Two of these, one left and one right, form the arm of a swinging press head. Positions are (forward of the column axis, height above the bench), in mm.

- Rear: must be one rigid piece with a 76 mm steel column, which has flats starting 24 forward and ends at height 297.
- A 10 mm pivot pin at (291, 262) pushes up with 3.3 kN per plate. Both plates' bores must line up.
- A bridge rests on the top edge at (200, 297), pushes down with 1.3 kN, and takes an M4 screw.
- A 42 mm guide boss sits between the plates at 258, its shoulder at height 222.
- Two 6 mm cross pins: (177.7, 277.8) and (178.3, 287.2).
- Side shelves: M6 at (165, 252), (228, 252), (258, 252).
- Small screws: M3 in the top edge at 294; M4 there at 42 and 240; M4 in the face at (230, 286).
- From 90 forward, a hot cover rises to height 220.
- 800 a year.

The arm is a cantilever welded to the column, so the plate is weldable S355, laser-cut from 8 mm and powder-coated after welding.

The hot cover sets the lower edge at 222 from about 90 mm forward, and the bridge sets the top at 297, which leaves a depth of 75 mm. At 85 mm forward the bending is 3.3 x 206 - 1.3 x 115 = 530 Nm, or 71 MPa. Nearer the column the cover is out of the way, so the plate deepens to 89 mm, with 20 mm radii at the step.

The 8 mm thickness also lets M3 and M4 threads go straight into the top edge, with 2 mm of metal either side of an M4. No brackets are needed. The bridge's thread is the deepest, at 11 mm.

The pivot bore is finished after both plates are welded, because welding would pull separate bores out of line. Every hole goes through or lies in the top edge, so one drawing serves left and right.

The part in FreeCAD (millimetres):

```python
"""Side plate."""

import FreeCAD as App
import Part
from FreeCAD import Vector
from math import atan2, cos, degrees, radians, sin

SIDES = (-1, 1)


def polar(length, angle, start=(0, 0)):
    """A point (forward, up) at an angle that leans forward from upright."""
    return (start[0] + length * sin(radians(angle)), start[1] + length * cos(radians(angle)))


REACH = 350  # column to the middle of the table
ARM_T = 8
ARM_REAR = 24
ARM_NOSE = 315
ARM_BOTTOM = 222
ARM_TOP = 297
ARM_ROOT = (208, 55, 85)  # height of the lower edge at the column, and where its rise starts and ends
STUD_U = 200
HOOD_SCREW_U = 294
FLANGE_SCREWS = [(165, 252), (228, 252), (258, 252)]
P_CLIP_U = (42, 240)
LOOM_SCREW = (230, 286)
PIN_D = 10
PIN_Z = 262
INNER_U = 291
LOBE = polar(18, -53)
GUIDE_AT = (178, 282.5)
GUIDE_PIN_D = 6
GUIDE_PITCH = 9.4
STRUT_SPAN = (REACH + LOBE[0] - GUIDE_AT[0], GUIDE_AT[1] - PIN_Z - LOBE[1])
STRUT_LEAN = degrees(atan2(*STRUT_SPAN[::-1]))
GUIDE_PINS = [polar(s * GUIDE_PITCH / 2, STRUT_LEAN, GUIDE_AT) for s in SIDES]


def bore(diameter, depth, thread, thread_depth):
    """What a drill, and a tap after it, take out of a blind hole below the top edge."""
    down = Vector(0, -1, 0)
    tapped = Part.makeCylinder(thread / 2, thread_depth, Vector(0, 0, 0), down)
    drilled = Part.makeCylinder(diameter / 2, depth, Vector(0, 0, 0), down)
    tip = Part.makeCone(diameter / 2, 0, 0.3 * diameter, Vector(0, -depth, 0), down)
    return tapped.multiFuse([drilled, tip])


BRIDGE_TAP = (3.3, 13, 4, 11)
M4_TAP = (3.3, 10, 4, 8)
M3_TAP = (2.5, 10, 3, 8)
EDGE_TAPS = [(HOOD_SCREW_U, M3_TAP), (STUD_U, BRIDGE_TAP), *[(u, M4_TAP) for u in P_CLIP_U]]


def edges_at(shape, points):
    """The edges through the thickness of the plate at these corners."""
    middles = [Vector(x, y, ARM_T / 2) for x, y in points]
    return [e for e in shape.Edges if any(e.CenterOfMass.isEqual(m, 0.01) for m in middles)]


corners = [
    (ARM_REAR, ARM_ROOT[0]),
    (ARM_ROOT[1], ARM_ROOT[0]),
    (ARM_ROOT[2], ARM_BOTTOM),
    (ARM_NOSE, ARM_BOTTOM),
    (ARM_NOSE, ARM_TOP),
    (ARM_REAR, ARM_TOP),
]
outline = Part.makePolygon([Vector(x, y, 0) for x, y in corners + corners[:1]])
side = Part.Face(outline).extrude(Vector(0, 0, ARM_T))

# rounded nose, and the rise from the root
side = side.makeFillet(2, edges_at(side, corners[3:5]))
side = side.makeFillet(20, edges_at(side, corners[1:3]))

holes = [
    ([(INNER_U, PIN_Z)], PIN_D),
    (FLANGE_SCREWS, 6),
    ([LOOM_SCREW], 4),
    (GUIDE_PINS, GUIDE_PIN_D),
]
for points, diameter in holes:
    for x, y in points:
        side = side.cut(Part.makeCylinder(diameter / 2, ARM_T + 2, Vector(x, y, -1)))

for u, sizes in EDGE_TAPS:
    side = side.cut(bore(*sizes).translated(Vector(u, ARM_TOP, ARM_T / 2)))

result = side.removeSplitter()
Part.show(result)
```
